Design the toothed rim of a worm wheel.

- Worm: hardened steel, single start, right-hand, 63 mm from the wheel's axis and square to it. Pitch diameter 25.5 mm, tip 30.5 mm, root 19.3 mm, lead 7.89 mm, normal module 2.5, pressure angle 20°. It turns at 457 rpm and must drive the wheel at 1/40 of that.
- Hub: cast iron, with a seat 70.10 to 70.12 mm across and 24 mm wide against a 78 mm collar. A key 8 mm wide and 22 mm long stands 3 mm proud of it.
- Casing: about 109 mm clear across the wheel.

The output torque is 184 Nm in either direction, sliding in synthetic oil that may reach 100 °C. We need 6,000 a year, and the shop has no worm hob.

Sliding against hardened steel calls for bronze, so the rim is CuSn12, turned from centrifugally cast tube. It is 107 mm across and 24 mm wide, which leaves about 1 mm to the casing all round.

The 40 tooth gaps follow the worm's curve, and a shallow throat clears the worm's root by 0.6 mm. At mid-width the gaps go down to 94.2 mm, leaving 12 mm of bronze over the bore and about 9 mm over the keyway.

The bore is 70 H6, so the hot rim shrinks on with 0.08 to 0.12 mm of interference. Bronze grows more than iron: 80 K of heating takes away about 0.04 mm, and the fit still grips. The broached keyway is the second hold.

Without a hob the teeth are milled on five axes. That is too slow for 6,000 a year, so a hob should be bought for series production.

The model, in build123d:

```python
"""Wheel rim. A throated worm wheel about its middle plane."""

from collections import namedtuple
from math import acos, atan2, cos, hypot, pi, radians, sin, sqrt, tan
from build123d import *

EDGE = 0.5
Key = namedtuple("Key", "w h length in_shaft in_hub")
RIM_KEY = Key(8, 7, 22, 4, 3.3)
Gear = namedtuple("Gear", "module teeth helix shift w backlash")
WORM_CENTRES = 63
LEAD_ANGLE = 5.62
PRESSURE_ANGLE = 20
WHEEL, WHEEL_D = Gear(2.5, 40, LEAD_ANGLE, 0, 24, 0.2), 107
WORM_LEAD = pi * WHEEL.module / cos(radians(LEAD_ANGLE))
WORM_D = 2 * WORM_CENTRES - WHEEL.teeth * WORM_LEAD / pi
HOB_R, THROAT_R = WORM_D / 2 + 1.25 * WHEEL.module, WORM_D / 2 - WHEEL.module
RIM_BORE = 70


def revolved(outline, mode=Mode.ADD):
    """Revolves (diameter, z) or (diameter, z, corner radius) points about z."""
    with BuildPart() as body:
        with BuildSketch(Plane.XZ) as section:
            Polygon(*[(p[0] / 2, p[1]) for p in outline], align=None)
            for d, z, radius in (p for p in outline if len(p) == 3):
                fillet(section.vertices().sort_by_distance((d / 2, z, 0))[0], radius)
        revolve(axis=Axis.Z)
    add(body.part, mode=mode)


def turned(outline, mode=Mode.ADD):
    """All that lies between an outline and the axis."""
    revolved([(0, outline[0][1]), *outline, (0, outline[-1][1])], mode)


def bored(outline):
    turned(outline, Mode.SUBTRACT)


def keyway(bore, key, start, end):
    with Locations((0, 0, start)):
        Box(bore / 2 + key.in_hub, key.w, end - start, align=(Align.MIN, Align.CENTER, Align.MIN), mode=Mode.SUBTRACT)


def through_bore(d, start, end):
    """Outline of a bore that is chamfered at both ends."""
    return [(d + 2 * EDGE, start), (d, start + EDGE), (d, end - EDGE), (d + 2 * EDGE, end)]


def wheel_flank(r, z, side):
    """The point of a tooth gap's flank that the worm's thread sweeps out at radius r, z from the wheel's middle."""
    reach = acos(min(1, (WORM_CENTRES - sqrt(HOB_R**2 - z**2)) / r))

    def swept(turn):
        below = WORM_CENTRES - r * cos(turn)
        half_thread = WORM_LEAD / 4 + WHEEL.backlash / 2 + (WORM_D / 2 - hypot(below, z)) * tan(radians(PRESSURE_ANGLE))
        along = WORM_LEAD * atan2(z, below) / (2 * pi) + side * half_thread
        return turn + (along - r * sin(turn)) / (WORM_CENTRES - WORM_D / 2)

    angle = side * max(side * swept(reach * k / 40) for k in range(-40, 41))
    return r * cos(angle), r * sin(angle), z


sections = []
for z in ((WHEEL.w + EDGE) * k / 8 for k in range(-4, 5)):
    root = WORM_CENTRES - sqrt(HOB_R**2 - z**2)
    radii = [root + (WHEEL_D / 2 + EDGE - root) * (k / 7) ** 2 for k in range(8)]
    rising, falling = ([wheel_flank(r, z, side) for r in radii] for side in (-1, 1))
    with BuildLine() as section:
        Spline(*rising)
        Line(rising[-1], falling[-1])
        Spline(*reversed(falling))
        Line(falling[0], rising[0])
    sections.append(section.wire())
with BuildPart() as rim:
    Cylinder(WHEEL_D / 2, WHEEL.w)
    Torus(WORM_CENTRES, THROAT_R, mode=Mode.SUBTRACT)
    with PolarLocations(0, WHEEL.teeth, 180 / WHEEL.teeth):
        add(Solid.make_loft(sections), mode=Mode.SUBTRACT)
    bored(through_bore(RIM_BORE, -WHEEL.w / 2, WHEEL.w / 2))
    keyway(RIM_BORE, RIM_KEY, -WHEEL.w / 2, WHEEL.w / 2)

result = rim.part
```
